Background: the top of a delivery robot, on which a 50 kg cabinet is bolted. Positions are from the robot's middle, x across and y lengthwise.

- It lies on a frame of 30 mm grooved bars: two lengthwise at x = ±222, four crosswise at y = ±150 and ±230. The grooves take M5 nuts.
- It fills the shell's opening, 477 x 490 with a 408 wide tongue to 577 overall. A 3 mm sealing strip round it must be squeezed to 2.
- The cabinet's four M8 screws pass through on 400 x 300 into the frame.
- Two socket pockets, 32 x 96 inside, hang below at x = ±175, each held by two M4 screws at y = ±57.
- At y = -267: a 6.35 mm antenna thread at x = 0, M3 screws at ±17 and a 16 mm stop button at 61.
- Someone may lean on it with 500 N anywhere.
- Spills and daily disinfectant.

The cabinet's screws stand right over the bars, so its weight only squeezes the plate there. What bends the plate is a person leaning on it. The largest open field is 414 x 270 mm. In 4 mm aluminium, 500 N at its middle gives about 1.4 mm (0.0153·P·b²/D, edges resting, openings ignored).

A flat laser-cut plate needs no tool. The outline stands 2 mm inside the shell's opening all round, which squeezes the strip as asked. Eight M5 screws hold it: four at x = ±110 into the end bars, four at y = ±90 into the long bars. They and the pockets' M4 screws are countersunk, so the cabinet stands flat and a cloth doesn't catch; the M5 countersinks take 2.6 of the 4 mm.

The cabinet's holes are 9 mm. The button and antenna holes have 0.5 mm of play for the coating. The pocket openings match the pockets' inside, so that spills run straight in and drain.

CAD program (build123d, mm):

```python
"""Deck."""

from build123d import *

LENGTH = 600
CAP_DEPTH = 55
DECK_T, DECK_W, DECK_L, DECK_TONGUE_W = 4, 477, 577, 408  # over its seal, as it lies in the shell
DECK_GAP = 2
DECK_SCREW_X, DECK_SCREW_Y = 110, 90
MODULE_HOLES = (400, 300)  # four M8 for a cabinet or lamp tower
POCKET_X, POCKET_W, POCKET_L = 175, 32, 96
POCKET_SCREW_Y = 57
CONSOLE_Y = 267
BLOCK_SCREW_X, ANTENNA_THREAD = 17, 6.35
DECK_STOP_X = 61
DECK_STOP = (16, 21, 9, 20, 7, 19.5, 3, 30)
BAR = 30
UPPER_X = 222
UPPER_L = LENGTH - 2 * CAP_DEPTH
END_Y = (UPPER_L - BAR) / 2
CLEAR = {3: 3.4, 4: 4.5, 5: 5.5, 6: 6.6, 8: 9}  # clearance holes
COATED_PLAY = 0.5  # on the holes of switches and sockets, for the laser's tolerance and the powder
CSK = 2.24  # head of an ISO 10642 screw over its thread
BOTH = (1, -1)


def both_sides(points):
    """The points and their mirror images in x."""
    return [(s * x, y) for x, y in points for s in BOTH]


def four(x, y):
    return [(sx * x, sy * y) for sy in BOTH for sx in BOTH]


def grid(pitch_x, pitch_y, x=0, y=0):
    """Four points on a rectangle, or two if it has no height."""
    return [(x + u, y + v) for u, v in four(pitch_x / 2, pitch_y / 2)[: 4 if pitch_y else 2]]


DECK_SCREWS = four(DECK_SCREW_X, END_Y) + four(UPPER_X, DECK_SCREW_Y)
POCKET_SCREWS = four(POCKET_X, POCKET_SCREW_Y)
BLOCK_SCREWS = both_sides([(BLOCK_SCREW_X, -CONSOLE_Y)])
DECK_SINKS = [(DECK_SCREWS, 5, 6), (POCKET_SCREWS, 4, CLEAR[4])]  # places, thread, hole


def deck_plan(inset, radius=1.5):
    """The opening in the shell's top, less an inset."""
    with BuildSketch() as plan:
        Rectangle(DECK_W - 2 * inset, UPPER_L - 2 * inset)
        Rectangle(DECK_TONGUE_W - 2 * inset, DECK_L - 2 * inset)
        if radius:
            fillet(plan.vertices(), radius)
    return plan.sketch


with BuildPart() as deck:
    with BuildSketch():
        add(deck_plan(DECK_GAP))
        with Locations(*both_sides([(POCKET_X, 0)])):
            RectangleRounded(POCKET_W, POCKET_L, 10, mode=Mode.SUBTRACT)
        for spots, d in ((grid(*MODULE_HOLES), CLEAR[8]), (BLOCK_SCREWS, CLEAR[3] + 0.6), ([(0, -CONSOLE_Y)], ANTENNA_THREAD + COATED_PLAY), ([(DECK_STOP_X, -CONSOLE_Y)], DECK_STOP[0] + COATED_PLAY)):
            with Locations(*spots):
                Circle(d / 2, mode=Mode.SUBTRACT)
    extrude(amount=DECK_T)
    for spots, thread, hole in DECK_SINKS:
        with Locations(*[(x, y, DECK_T) for x, y in spots]):
            CounterSinkHole(hole / 2, CSK * thread / 2, counter_sink_angle=90)

result = deck.part
```
